Design the screwed front of a fibre port, 50,000 a year. It keeps a ceramic split sleeve in place and comes off for cleaning.

All positions run forward from the face it tightens against, in mm. Out of that face stands a boss with an M6 × 0.5 male thread from 1.1 to 2.8. The split sleeve, 3.2 outside and 8 long, starts at 2.8 and must be free to open slightly. Inside it a fixed fibre end lies at 7.0. Plugs with a 2.5 ferrule enter from the front and stop there; the port's mouth should be 4 to 5.5 ahead of that end. A soft dust cap with a 4.1 bore, 6.5 deep, begins at 5.6. A plastic housing surrounds the piece with an 8.3 bore up to 3.1 above and below, and about 3.8 at the sides.

Tightening torque is 0.15 N m, with soft-jawed pliers.

The bore follows the sleeve. At 3.4 mm it leaves 0.1 all round for the sleeve to open, and a lip 0.6 thick with a 2.8 mouth lets the ferrule through but not the 3.2 sleeve. The lip leaves the sleeve 0.3 of end play. The mouth is at 11.7, so the ferrule goes 4.7 deep.

Stainless 303 suits the fine thread and resists wear from plugs. It is drilled and tapped from the rear, then turned outside. The thread is 3.55 deep, with a further 0.75 of clear bore for the tap's lead.

The body is 8 across and 5 long, so up to 1.9 stands beyond the housing for the pliers. A small step leads to the nose, 4.3 across, on which the cap's 4.1 bore grips. The nose keeps a 0.45 wall.

The model, in CadQuery:

```python
"""Port nut."""

import cadquery as cq

PORT_THREAD = 6
PORT_PITCH = 0.5
NUT_D, NUT_BODY, NUT_L, NOSE_D, NUT_MOUTH, STEP_D, STEP_L = 8, 5, 11.7, 4.3, 2.8, 5, 0.6
NUT_TAPPED, NUT_SOCKET, NUT_BORE, NUT_LIP = 3.55, 4.3, 3.4, 0.6


points = [(PORT_THREAD, 0), (NUT_D, 0), (NUT_D, NUT_BODY - 0.3), (NUT_D - 0.6, NUT_BODY), (STEP_D, NUT_BODY),
          (STEP_D, NUT_BODY + STEP_L), (NOSE_D, NUT_BODY + STEP_L), (NOSE_D, NUT_L - 0.2), (NOSE_D - 0.4, NUT_L),
          (NUT_MOUTH, NUT_L), (NUT_MOUTH, NUT_L - NUT_LIP), (NUT_BORE, NUT_L - NUT_LIP), (NUT_BORE, NUT_SOCKET),
          (PORT_THREAD - PORT_PITCH, NUT_SOCKET), (PORT_THREAD - PORT_PITCH, NUT_TAPPED), (PORT_THREAD, NUT_TAPPED)]

result = (
    cq.Workplane("XZ")
    .polyline([(d / 2, z) for d, z in points])
    .close()
    .revolve(360, (0, 0), (0, 1))
)
```
